Roof of a four-rotor toy craft that falls from 1 m; 40,000 a year. Datum: ground z = 0, craft's middle, nose toward −y.

- Lower half: meets at z = 35.3. Ten 1.7 x 6 screws rise from z = 31.2, on the diagonals at 42.5 and 83.5 mm and at x ±8, y −38. Eight 1.7 x 5 rise from z = 31.7, 10 mm from each rotor axis, ±38° from outward. Cups end 1.1 above these seats; the four at 42.5 mm carry rims 1 mm higher, 3.7 across inside, for the bosses' feet. Sixteen keys, 3.2 long, rise 1.3 mm past the seam inside both walls of each arm, 50.5 and 70.5 mm out, and need stops at their ends.
- Rotor axes: 112.5 mm out; 0.53 N lift each. Bearing tube 7.9 across, top z = 51.1. Motor 8.5 across, 12 mm inboard, top 51.3, 0.8 W heat.
- Guards: 3.3 x 5 pegs above the eight screws; ledge top z = 45.8, face 7.9 mm outward. Removable.
- Blades: above z = 61. Their hubs, 5.2 across, turn on the rotor axes and reach down to the bearing tubes' tops.
- Button: 11 across, y = 3, flange top z = 51.5.
- Lamp mount: 10.4 across, y = −44.6, z = 35.3.
- Hold down: lamp boards (66.5 mm out, z = 32.1); socket ears (x −11, y 42.9, z = 36.3).

Everything hangs from one roof, so I mould it in one piece in ABS, with a skin of 0.9 mm, parted at z = 35.3 and fed at the rim of the button's hole.

The screws decide the inside. Drafted bosses with 1.35 mm pilot holes reach down past the seam to the cups, so a 6 mm screw reaches 4.9 mm into them. At the pods one boss does two jobs: the screw enters from below and the guard's peg from above.

A tower closes over each bearing tube with a lip, which takes the lift. The motor's hood is open toward the tower for cooling, and ribs under its roof end 0.1 mm above the can.

A hook holds each guard. It springs from the floor of a well at z = 37, so it is 8.85 mm long up to its barb. Bent 0.9 mm, its 1.2 mm thickness strains 1.5 x 1.2 x 0.9 / 8.85² = 2 %. Rooted at the roof, it would break.

The part in CadQuery (millimetres):

```python
"""Upper shell."""

import math
import cadquery as cq

ARM = 112.5  # middle to rotor axis
ARM_ANGLES = (225, 315, 45, 135)  # front right, front left, rear left, rear right
SEAM = 35.3  # the shells meet at this height
WALL, SKIN = 1.0, 0.9  # floors and towers; canopy, arms and drums
RIB = 0.9
DRAFT = 0.7  # degrees, on bosses and ribs
SHUT_OFF = 3  # degrees: the hoods' window edges and webs and the hooks lean, since the mould's halves shut along them
INSIDE_R = 0.5  # in the corners between walls
PLAY = 0.1  # between mouldings
PLAN = [(-54, 8.5, 4), (-44, 12.6, 7), (-28, 18.5, 9.5), (-10, 21.2, 7.5), (8, 22, 6.5), (26, 21.9, 5.5), (44, 19.9, 4), (58, 17, 3)]
CANOPY = [(-48, SEAM), (-46.5, 40.5), (-41, 45.8), (-28, 51.2), (-12, 54.4), (5, 55.5), (22, 54.3), (37, 49.8), (48, 42.5), (52, SEAM)]
CROWN_X = 24  # this far from the middle, nose and tail lie back and the canopy is flatter by:
CROWN_NOSE, CROWN_TAIL, CROWN_TOP = 9, 7, 0.21
CREASE_R = 1.2
PAST = 0.2  # lofts run this far past the seam and are trimmed there
ARM_ROWS = [(-100, 11, 50, 2.5), (-82, 8.4, 45.8, 2.4), (-62, 6.7, 42.9, 2.1), (-42, 5.8, 41.4, 1.5), (-27, 5.5, 41.2, 1), (-18, 6, 41.4, 0.6), (-13, 7, 41.5, 0.4), (-8, 8.7, 41.6, 0.4)]
ARM_FLOOR = 29.3
ARM_BLEND = 3.5
KEY_US = (-62, -42)
KEY_L = 3.2
KEY_REACH = 2
KEY_PLAY = 0.4
DRUM_R, DRUM_TOP, DRUM_EDGE, DRUM_TAPER = 12.9, 42.3, 1.3, 0.15
TOWER_R, TOWER_TAPER, TOWER_SHOULDER = 5.35, 0.2, 52
LIP_R, LIP_BORE_R, TOWER_TOP = 4.3, 3.05, 53
SLEEVE_R, CHANNEL_R, CHANNEL_U = 5.35, 2.5, -17.1  # the leads run down the channel
SLEEVE_TOP, SLEEVE_SLANT = 53, 5  # over the motor's axis; degrees
WINDOW_U, WINDOW_SILL, WEB_W, WEB_TOP = -11.1, 42.8, 1.2, 50.5  # the window at its sill, the web at its top
TOOTH_VS = (-3.3, -1.45, 1.45, 3.3)  # ribs under the hood's roof, over the can's rim
HOOK_U, HOOK_W, HOOK_T, HOOK_TOP, HOOK_BARB = 7.8, 4.2, 1.2, 47.3, 1  # the width at its top
HOOK_ROOT, HOOK_GAP = 37, 1  # the hook springs from the floor of a well in the drum
HOOK_ROOT_W = HOOK_W + 2 * (HOOK_TOP - HOOK_ROOT) * math.tan(math.radians(SHUT_OFF))
SOCKET_AT = (-11, 42.9, 30.1)
SOCKET = (6.2, 3.4, 6.5)
SOCKET_EAR = 1
PILOT_D = 1.35
FREE_D = 1.9
BOSS_D = 3.4
HEAD_SEAT = 31.2
CUP_FLOOR = 1.1
POD_SEAT = 31.7
ARM_BOSSES = ((-70, 41.8), (-29, 39.6))  # place along the arm, top of the pilot hole
NOSE_BOSS = (8, -38, 42.5)
MODULE = 0.3
PINION_TEETH = 11
GEAR_TEETH = 69
MOTOR_U = -MODULE * (PINION_TEETH + GEAR_TEETH) / 2
MOTOR_D = 8.5
MOTOR_L = 20
CARRIER_Z = ARM_FLOOR + WALL
MOTOR_Z = CARRIER_Z + WALL
MOTOR_TOP = MOTOR_Z + MOTOR_L
TUBE_TOP = 51.1
ROOT_H = 3.5
PEG_R, PEG_ANGLE, PEG_D, PEG_L = 10, 38, 3.3, 5
BUTTON_Y = 3
BUTTON_D = 11
BUTTON_TOP = 56.2
BEZEL_D, BEZEL_TOP = 12.9, 55.6
BUTTON_FLANGE_Z = 51.5
BUTTON_PLAY = 0.4
EYE_D = 10.4
EYE_BACK = -44.6
EAR_H = 2.4
LAMP_L = 8.6
LAMP_TIP = -48.5
LENS_U = -46
LAMP_BOARD = (19, 5.6, 0.8)
LAMP_BOARD_Z = CARRIER_Z + WALL
MOULD_HALF = 108  # the shells' rooms are drawn out to the edge of the mould
PODS = [cq.Location((0, 0, 0), (0, 0, 1), a) * cq.Location((ARM, 0, 0)) for a in ARM_ANGLES]  # x points outward
PEGS = [cq.Location((0, 0, 0), (0, 0, 1), s * PEG_ANGLE) * cq.Location((PEG_R, 0, 0)) for s in (-1, 1)]
SHELL_BOSSES = [(*(pod * cq.Location((u, 0, 0))).toTuple()[0][:2], top) for pod in PODS for u, top in ARM_BOSSES] + [(s * NOSE_BOSS[0], *NOSE_BOSS[1:]) for s in (-1, 1)]


def turned(*profile):
    """A round body about z from corners (radius, z) or (radius, z, edge radius)."""
    section = cq.Sketch().face(cq.Wire.makePolygon([cq.Vector(p[0], p[1], 0) for p in profile], close=True))
    for r, z, edge in (p for p in profile if len(p) > 2):
        section = section.reset().vertices(cq.NearestToPointSelector((r, z, 0))).fillet(edge)
    return cq.Workplane("XZ").placeSketch(section.reset()).revolve(360, (0, 0, 0), (0, 1, 0))


def post(d, z0, z1, draft=DRAFT):
    """A drafted round post, d across at z0, that grows toward z1."""
    return turned((0, z0), (d / 2, z0), (d / 2 + abs(z1 - z0) * math.tan(math.radians(draft)), z1), (0, z1))


def rib(x0, x1, y0, y1, z0, z1, draft=DRAFT):
    """A drafted block, of the given outline at z0, that grows toward z1."""
    grow = 2 * abs(z1 - z0) * math.tan(math.radians(draft))
    return (
        cq.Workplane("XY", origin=((x0 + x1) / 2, (y0 + y1) / 2, z0))
        .rect(abs(x1 - x0), abs(y1 - y0))
        .workplane(offset=z1 - z0)
        .rect(abs(x1 - x0) + grow, abs(y1 - y0) + grow)
        .loft()
    )


def bar(width, *profile):
    """A profile of corners (x, z), width wide about y = 0."""
    return cq.Workplane("XZ").polyline(profile).close().extrude(width / 2, both=True)


def trimmed(body, origin, normal):
    """The part of a body behind a plane that runs along y."""
    return body.cut(cq.Workplane(cq.Plane(origin, (0, 1, 0), normal)).rect(400, 400).extrude(100))


def chords(points):
    """The distance to each point of a curve, from point to point."""
    spacing = [0.0]
    for a, b in zip(points, points[1:]):
        spacing.append(spacing[-1] + math.dist(a, b))
    return spacing


def inset(points, by):
    """The points of a curve, moved to its right."""
    spacing = chords(points)
    curve = cq.Edge.makeSpline([cq.Vector(p[0], p[1], 0) for p in points], parameters=spacing)
    ways = [curve.tangentAt(t, mode="parameter") for t in spacing]
    return [(p[0] + by * t.y, p[1] - by * t.x) for p, t in zip(points, ways)]


def teardrop(r0, x0, r1, x1, z):
    """Two circles on the x axis (x1 < x0), joined by their tangents, at height z."""
    c = (r1 - r0) / (x0 - x1)
    s = math.sqrt(1 - c * c)
    a, b = (x0 + r0 * c, r0 * s), (x1 + r1 * c, r1 * s)
    return (
        cq.Workplane("XY", origin=(0, 0, z))
        .moveTo(*a)
        .threePointArc((x0 + r0, 0), (a[0], -a[1]))
        .lineTo(b[0], -b[1])
        .threePointArc((x1 - r1, 0), b)
        .close()
        .val()
    )


def flanks(wall):
    sections = []
    for rise, share in ((0, 0), (12, 0.4), (24, 1)):
        edge = inset([(half - lean * share, y) for y, half, lean in PLAN], -1.04 * wall)
        other = [(-x, y) for x, y in reversed(edge)]
        sections.append(cq.Workplane("XY", origin=(0, 0, SEAM + rise)).spline(edge).lineTo(*other[0]).spline(other).close().val())
    return cq.Workplane(obj=cq.Solid.makeLoft(sections))


def crown(wall):
    nose, tail = CANOPY[0][0], CANOPY[-1][0]
    spacing = chords(CANOPY)
    sections = []
    for x, k in ((-CROWN_X, 1), (0, 0), (CROWN_X, 1)):
        line = [(y + k * (CROWN_NOSE * (tail - y) - CROWN_TAIL * (y - nose)) / (tail - nose), SEAM + (z - SEAM) * (1 - k * CROWN_TOP)) for y, z in CANOPY]
        line = inset(line, wall * (1 + 0.12 * k))
        line = [(line[0][0], SEAM - PAST), *line[1:-1], (line[-1][0], SEAM - PAST)]
        sections.append(
            cq.Workplane("YZ", origin=(x, 0, 0))
            .spline(line, tangents=[(0.1, 1), (0.2, -1)], parameters=spacing, scale=False)
            .close()
            .val()
        )
    return cq.Workplane(obj=cq.Solid.makeLoft(sections))


def arm_top(wall):
    sections = []
    for u, half, crest, _ in ARM_ROWS:
        w, h = half - 1.03 * wall, crest - SEAM - 1.03 * wall
        rise = [(w, SEAM - PAST), (0.93 * w, SEAM + 0.7 * h), (0.3 * w, SEAM + 1.25 * h)]
        sections.append(cq.Workplane("YZ", origin=(u, 0, 0)).bezier([*rise, *[(-v, z) for v, z in reversed(rise)]]).close().val())
    return trimmed(cq.Workplane(obj=cq.Solid.makeLoft(sections)), (0, 0, SEAM), (0, 0, -1))


def hull(wall):
    """Fuselage and arms, blended into each other."""
    body = flanks(wall)
    arm = arm_top(wall).val()
    for pod in PODS:
        body = body.union(arm.moved(pod))
    roots = body.edges().filter(lambda e: e.BoundingBox().zlen > 3 and 10 < abs(e.Center().x) < 30 and 5 < abs(e.Center().y) < 40)
    body = roots.fillet(ARM_BLEND + wall)
    body = body.cut(cq.Workplane("XY", origin=(0, 0, SEAM + 15)).box(2 * CROWN_X - 1, 130, 30).cut(crown(wall)))
    return body.faces(">Z").edges().filter(lambda e: e.BoundingBox().zlen > 1).fillet(INSIDE_R if wall else CREASE_R)


def sleeve(wall):
    """The hood over a motor, with the channel for its leads."""
    taper = 0.25
    sections = [
        teardrop(SLEEVE_R + taper - less, MOTOR_U, CHANNEL_R + taper - less, CHANNEL_U, z)
        for z, less in ((SEAM + 1, wall), (SLEEVE_TOP + 2, wall + taper))
    ]
    slant = math.radians(SLEEVE_SLANT)
    hood = trimmed(cq.Workplane(obj=cq.Solid.makeLoft(sections)), (MOTOR_U, 0, SLEEVE_TOP - wall), (math.sin(slant), 0, math.cos(slant)))
    if not wall:
        # the hood is open toward the tower, which cools the can
        window = rib(WINDOW_U, 0, -SLEEVE_R - 1, SLEEVE_R + 1, WINDOW_SILL, SLEEVE_TOP + 2, SHUT_OFF)
        window = window.cut(post(MOTOR_D + 0.2, WINDOW_SILL, MOTOR_TOP - 0.4, -SHUT_OFF).translate((MOTOR_U, 0, 0)))
        return hood.faces(">Z").edges().fillet(0.7).cut(window)
    for v in TOOTH_VS:
        hood = hood.cut(rib(CHANNEL_U - CHANNEL_R, WINDOW_U + 0.1, v - RIB / 2, v + RIB / 2, MOTOR_TOP + PLAY, SLEEVE_TOP + 1))
    return hood


def pod_top():
    barb, back, side = DRUM_TOP + ROOT_H + PLAY / 2, HOOK_U - HOOK_T, HOOK_ROOT_W / 2 + HOOK_GAP
    drum = turned((0, SEAM), (DRUM_R, SEAM), (DRUM_R - DRUM_TAPER, DRUM_TOP, DRUM_EDGE), (TOWER_R, DRUM_TOP, 0.3), (TOWER_R - TOWER_TAPER, TOWER_SHOULDER, 0.6),
                  (LIP_R, TOWER_SHOULDER), (LIP_R - 0.05, TOWER_TOP, 0.3), (0, TOWER_TOP))
    web = rib(MOTOR_U + MOTOR_D / 2 - 1, -TOWER_R + 0.5, -WEB_W / 2, WEB_W / 2, WEB_TOP, DRUM_TOP - 0.5, SHUT_OFF)
    # the hook's well, whose outer end is open to the drum
    lean = math.radians(SHUT_OFF)
    well = trimmed(rib(back - HOOK_GAP - 0.1, DRUM_R, -side, side, HOOK_ROOT, DRUM_TOP + 0.7), (HOOK_U + HOOK_BARB, 0, DRUM_TOP), (math.cos(lean), 0, -math.sin(lean)))
    # the hook that holds the guard's root down
    hook = bar(HOOK_ROOT_W + 1, (back - 0.1, HOOK_ROOT - 0.3), (HOOK_U + HOOK_BARB + 0.55, HOOK_ROOT - 0.3), (HOOK_U + HOOK_BARB, barb), (HOOK_U + HOOK_BARB, barb + 0.4),
               (HOOK_U + 0.1, HOOK_TOP), (back + 0.1, HOOK_TOP))
    hook = hook.intersect(rib(0, DRUM_R, -HOOK_W / 2, HOOK_W / 2, HOOK_TOP, HOOK_ROOT - 1, SHUT_OFF))
    return drum.union(sleeve(0)).union(web).cut(well).union(hook)


def pod_top_room():
    back, side = HOOK_U - HOOK_T - HOOK_GAP - WALL, HOOK_ROOT_W / 2 + HOOK_GAP + WALL
    room = turned((0, SEAM), (DRUM_R - SKIN, SEAM), (DRUM_R - DRUM_TAPER - SKIN, DRUM_TOP - SKIN, 0.5), (TOWER_R - WALL, DRUM_TOP - SKIN, 1), (TOWER_R - TOWER_TAPER - WALL, TUBE_TOP),
                  (LIP_BORE_R, TUBE_TOP), (LIP_BORE_R - 0.05, TOWER_TOP + 1), (0, TOWER_TOP + 1))
    room = room.union(sleeve(SKIN))
    room = room.cut(rib(back, HOOK_U + 0.2, -side, side, HOOK_ROOT - 1.2, DRUM_TOP - 0.5))  # the well, whose sides keep its floor from tipping
    return room.union(rib(HOOK_U, HOOK_U + HOOK_BARB + 0.3, -HOOK_ROOT_W / 2 - 0.1, HOOK_ROOT_W / 2 + 0.1, DRUM_TOP + ROOT_H + PLAY / 2, HOOK_ROOT - 1.5, 0.55))  # frees the hook's barb


def key_places():
    """On both walls of every arm, at the seam: x runs along the wall, and y points in from its outside."""
    slopes = [(u, half, math.degrees(math.atan2(after[1] - before[1], after[0] - before[0]))) for before, (u, half, *_), after in zip(ARM_ROWS, ARM_ROWS[1:], ARM_ROWS[2:]) if u in KEY_US]
    return [pod * cq.Location((u, s * half, 0), (0, 0, 1), s * slope + 90 + s * 90) for pod in PODS for u, half, slope in slopes for s in (-1, 1)]


def eye_hole():
    return cq.Workplane("XZ", origin=(0, EYE_BACK + 2, SEAM)).circle(EYE_D / 2 + PLAY / 2).extrude(8)


def eye_seats():
    """Notched ribs that hold the eye by its ears, and a rib behind the lamp, between its legs."""
    x0, x1, lamp_back = EYE_D / 2 + 0.5, EYE_D / 2 + 0.5 + RIB, LAMP_TIP + LAMP_L + PLAY
    for_ears = [r for s in (-1, 1) for r in (rib(s * x0, s * x1, EYE_BACK + PLAY, EYE_BACK + 2.5, SEAM + PLAY, SEAM + 12),
                                             rib(s * x0, s * x1, EYE_BACK - 4, EYE_BACK + 1, SEAM + EAR_H / 2 + PLAY, SEAM + 12))]
    return [*for_ears, rib(-RIB / 2, RIB / 2, lamp_back, lamp_back + 2.5, SEAM + PLAY, SEAM + 13)]


def upper_skin():
    skin = hull(0)
    top = pod_top().val()
    for pod in PODS:
        skin = skin.union(top.moved(pod))
    skin = skin.union(post(BEZEL_D, BEZEL_TOP, BEZEL_TOP - 1, 20).translate((0, BUTTON_Y, 0)))
    # holes for the guard's pegs
    r, floor = (PEG_D + PLAY) / 2, DRUM_TOP - PEG_L - 0.2
    hole = turned((0, floor), (r - 0.05, floor), (r, DRUM_TOP - 0.3), (r + 0.25, DRUM_TOP), (0, DRUM_TOP)).val()
    for pod in PODS:
        for peg in PEGS:
            skin = skin.cut(hole.moved(pod * peg))
    return skin


def boss(seat, top, *above):
    """For a screw whose head bears at seat, with a pilot hole up to top; its foot stands on a cup of the lower shell."""
    foot = seat + CUP_FLOOR
    return turned((0, top), (PILOT_D / 2 - 0.05, top), (PILOT_D / 2, foot + 0.3), (FREE_D / 2, foot), (BOSS_D / 2 - 0.25, foot), (BOSS_D / 2, foot + 0.25), *above, (0, above[-1][1]))


def upper_fittings():
    """What hangs from the roof."""
    roof, peg_floor, peg_wall = BUTTON_TOP + 1, DRUM_TOP - PEG_L - 0.2, (PEG_D + PLAY) / 2 + RIB
    bosses = [boss(HEAD_SEAT, top, (BOSS_D / 2 + 0.25, top + 9)).val().moved(cq.Location((x, y, 0))) for x, y, top in SHELL_BOSSES]
    peg_boss = boss(POD_SEAT, peg_floor + 0.2, (BOSS_D / 2 + 0.05, peg_floor - WALL), (peg_wall, peg_floor - WALL), (peg_wall + 0.07, DRUM_TOP - 0.5)).val()
    peg_bosses = [peg_boss.moved(pod * peg) for pod in PODS for peg in PEGS]
    lamp_post = rib(LENS_U - 1.5, LENS_U + 1.5, -RIB / 2, RIB / 2, LAMP_BOARD_Z + LAMP_BOARD[2], DRUM_TOP).val()
    lamp_posts = [lamp_post.moved(pod) for pod in PODS]
    key_stops = [rib(s * (KEY_L + KEY_PLAY) / 2, s * ((KEY_L + KEY_PLAY) / 2 + RIB), SKIN / 2, KEY_REACH, SEAM + PLAY, SEAM + 6).val().moved(place) for place in key_places() for s in (-1, 1)]
    ear_in, ear_out = SOCKET[0] / 2 + 0.2, SOCKET[0] / 2 + 0.2 + RIB
    ear_ribs = [rib(s * ear_in, s * ear_out, -SOCKET[1] / 2, SOCKET[1] / 2, SEAM + SOCKET_EAR + PLAY / 2, roof).val().moved(cq.Location((*SOCKET_AT[:2], 0))) for s in (-1, 1)]
    collar = post(BUTTON_D + 0.3 + 2 * WALL, BUTTON_FLANGE_Z + BUTTON_PLAY, roof).val().moved(cq.Location((0, BUTTON_Y, 0)))
    return [*bosses, *peg_bosses, *lamp_posts, *key_stops, *ear_ribs, collar, *(seat.val() for seat in eye_seats())]


def upper_room():
    room = hull(SKIN)
    pod_room = pod_top_room().val()
    for pod in PODS:
        room = room.union(pod_room.moved(pod))
    room = room.union(rib(-MOULD_HALF - 2, MOULD_HALF + 2, -MOULD_HALF - 2, MOULD_HALF + 2, SEAM, SEAM - 20, 0))
    room = room.union(eye_hole())
    room = cq.Workplane(obj=room.val().cut(*upper_fittings()).clean())
    room = room.union(post(BUTTON_D + 0.3, BUTTON_TOP + 1, BUTTON_FLANGE_Z - 1).translate((0, BUTTON_Y, 0)))
    return room.union(post(BUTTON_D + 0.3, BUTTON_FLANGE_Z + BUTTON_PLAY + 0.6, BUTTON_FLANGE_Z, 35).translate((0, BUTTON_Y, 0)))


stock = rib(-MOULD_HALF, MOULD_HALF, -MOULD_HALF, MOULD_HALF, SEAM, SEAM - 10, 0)  # for the bosses that reach past the seam
result = upper_skin().union(stock).cut(upper_room())
```
